Two of these side panels brace the upright front of a small turning sensor head against its floor. With two per robot, 2,000 a year are needed. Dimensions in mm, measured back from the front panel's face and up from the floor's underside.

- Front panel: 3 thick, 35 high. Its side edge has notches 3 deep, at heights 7.25 to 12.15, 16.45 to 21.35 and 24.45 to 31.15.
- Floor: 3 thick, ending at 16. It has side tabs from 3 to 7.33 and from 11.67 to 16, which reach 3 outward.
- A sensor board 45 wide goes between the two sides, whose outer faces are 52 apart.
- A hand must reach the plugs on top of the sensor from behind.
- The head weighs 20 g and turns at up to 600 degrees a second.
- The joints need not come apart again.

The outer faces are 52 mm apart and the sensor board is 45 mm wide, so each side may be 3 mm thick and leaves 0.5 mm beside the board. That suits laser-cut 3 mm plywood, which also fills the notches flush and takes glue.

Three fingers go into the front panel, and two notches at the bottom fit over the floor's tabs with 0.3 mm of play. The joints run in two directions, so the panel holds the front square to the floor.

It is 16 mm deep at the floor, where the bracing is needed, and tapers to 6 mm at the top. That leaves the sensor's plugs open to a hand from behind. The top finger ends in a rounded ear, 2 mm proud of the front.

The panel is flat and has no inner or outer face, so one shape serves both sides and pupils cannot mix them up.

CAD program (OpenSCAD, mm):

```openscad
// Head cheek. x runs back from the front of the face, y up.

$fn = 96;

ply = 3;
head_depth = 16;
cheek_fingers = [[7.4, 12], [16.6, 21.2]];
cheek_ear = [24.6, 31];
cheek_ear_proud = 2;
cheek_top_depth = 6;
finger_play = 0.3;

third = (head_depth - ply) / 3;
eps = 0.01;

module body() {
    polygon([
        [ply, 0],
        [head_depth, 0],
        [head_depth, 2 * ply],
        [cheek_top_depth, cheek_ear[1]],
        [ply, cheek_ear[1]]
    ]);
}

module fingers() {
    for (finger = cheek_fingers)
        translate([0, finger[0]])
            square([ply + eps, finger[1] - finger[0]]);
}

// The ear's front edge is an arc, proud of the face.
module ear() {
    half = (cheek_ear[1] - cheek_ear[0]) / 2;
    middle = (cheek_ear[0] + cheek_ear[1]) / 2;
    radius = (half * half + cheek_ear_proud * cheek_ear_proud) / (2 * cheek_ear_proud);
    sweep = asin(half / radius);
    steps = $fn / 2;

    polygon(concat(
        [for (i = [0 : steps])
            let (a = 180 - sweep + 2 * sweep * i / steps)
            [radius - cheek_ear_proud + radius * cos(a), middle + radius * sin(a)]],
        [[ply + eps, cheek_ear[0]], [ply + eps, cheek_ear[1]]]
    ));
}

module notches() {
    for (x = [ply + third / 2, head_depth - third / 2])
        translate([x - (third + finger_play) / 2, -eps])
            square([third + finger_play, ply + eps]);
}

linear_extrude(height = ply)
    difference() {
        union() {
            body();
            fingers();
            ear();
        }
        notches();
    }
```
